A friction disc must turn with a motor's shaft yet slide freely along it; this hub joins the two and passes up to 53 N m either way. Distances run rearward from the bearing ring that it butts against. The shaft is 28 mm, with a key 8 mm wide from 10 to 28 mm whose top lies 17 mm from the axis. A circlip sits behind the hub, its groove starting at 29.8 mm and its lugs reaching 18.4 mm from the axis. A shield with a 46 mm hole surrounds the first 6 mm, then a brake magnet with a 56 mm bore. The disc's steel carrier, 3 mm thick, runs at 34.7 mm, but starts 3.8 mm further back until the brake is screwed down. A 26 mm encoder nose begins at 36.5 mm. Behind the disc is a 53 mm recess with its floor at 43.2 mm. 3,000 a year.

Sliding under load calls for many shallow teeth, so I turn the hub from C45 bar and hob 32 teeth of module 1.5. They measure 51 mm over the tips, which clears the magnet and the recess but not the 46 mm hole. The hub therefore starts as a plain 42 mm neck, which runs on to 26 mm.

The length is set by assembly. While the springs are free, the carrier begins at 38.5 mm. At 41 mm long the hub still engages it by 2.5 mm, so the disc cannot drop off the teeth as the brake is drawn together.

The circlip and the encoder's nose both lie inside that length, so the rear end is a cup of 39 mm, with its floor at 29.8 mm for the circlip to bear on. It leaves 2.6 mm under the tooth roots.

The key has 10 mm of straight side and about 3 mm of height in the hub: 53,000 / 14 / 30 = 126 MPa, acceptable for C45. The keyway is broached right through.

CAD program (CadQuery, mm):

```python
"""Brake hub."""

from math import acos, cos, degrees, radians, sin, tan
import cadquery as cq

EDGE = 0.5  # chamfers and lead-ins
KEY_W = 8
HUB_SEAT_D = 28
MODULE, HUB_TEETH, HUB_L, HUB_NECK_D, HUB_NECK_L, HUB_KEYWAY = 1.5, 32, 41, 42, 26, 17.3  # its teeth take the disc while the springs are still free
HUB_CUP_D, HUB_SEAT_L = 39, 29.8  # its cup holds the circlip, and laps over the encoder's nose


def polar(radius, angle):
    return radius * cos(radians(angle)), radius * sin(radians(angle))


def spline_outline(play=0):
    """The brake hub's 20 degree involute teeth, a list of points to a flank; play thickens and lengthens them."""
    pitch_r = MODULE * HUB_TEETH / 2
    base_r, root_r, tip_r = pitch_r * cos(radians(20)), pitch_r - 1.25 * MODULE + 4 * play, pitch_r + MODULE + 4 * play
    involute = lambda r: degrees(tan(acos(min(base_r / r, 1))) - acos(min(base_r / r, 1)))
    half = lambda r: 90 / HUB_TEETH + degrees(play / pitch_r) + involute(pitch_r) - involute(r)
    radii = [root_r + (tip_r - root_r) * k / 3 for k in range(4)]
    return [[polar(r, 360 / HUB_TEETH * k + side * half(r)) for r in radii[::-side]] for k in range(HUB_TEETH) for side in (-1, 1)]


def toothed(z, play=0):
    flanks = spline_outline(play)
    outline = cq.Workplane("XY", origin=(0, 0, z)).moveTo(*flanks[0][0])
    for flank, following in zip(flanks, flanks[1:] + flanks[:1]):
        outline = outline.threePointArc(flank[2], flank[-1]).lineTo(*following[0])
    return outline.close()


HUB_TIP_D = MODULE * (HUB_TEETH + 2)
HUB_BLANK = [(HUB_NECK_D / 2 - 1, 0), (HUB_NECK_D / 2, 1), (HUB_NECK_D / 2, HUB_NECK_L), (HUB_TIP_D / 2, HUB_NECK_L), (HUB_TIP_D / 2, HUB_L - EDGE), (HUB_TIP_D / 2 - EDGE, HUB_L)]

bore = HUB_SEAT_D / 2
hub = (
    cq.Workplane("XZ")
    .polyline([(bore, EDGE), (bore + EDGE, 0), *HUB_BLANK, (HUB_CUP_D / 2, HUB_L), (HUB_CUP_D / 2, HUB_SEAT_L), (bore, HUB_SEAT_L)])
    .close()
    .revolve(360, (0, 0, 0), (0, 1, 0))
    .intersect(toothed(0).extrude(HUB_L))
    .cut(cq.Workplane("XY").box(HUB_KEYWAY, KEY_W, HUB_L, centered=(False, True, False)))
)

result = hub
```
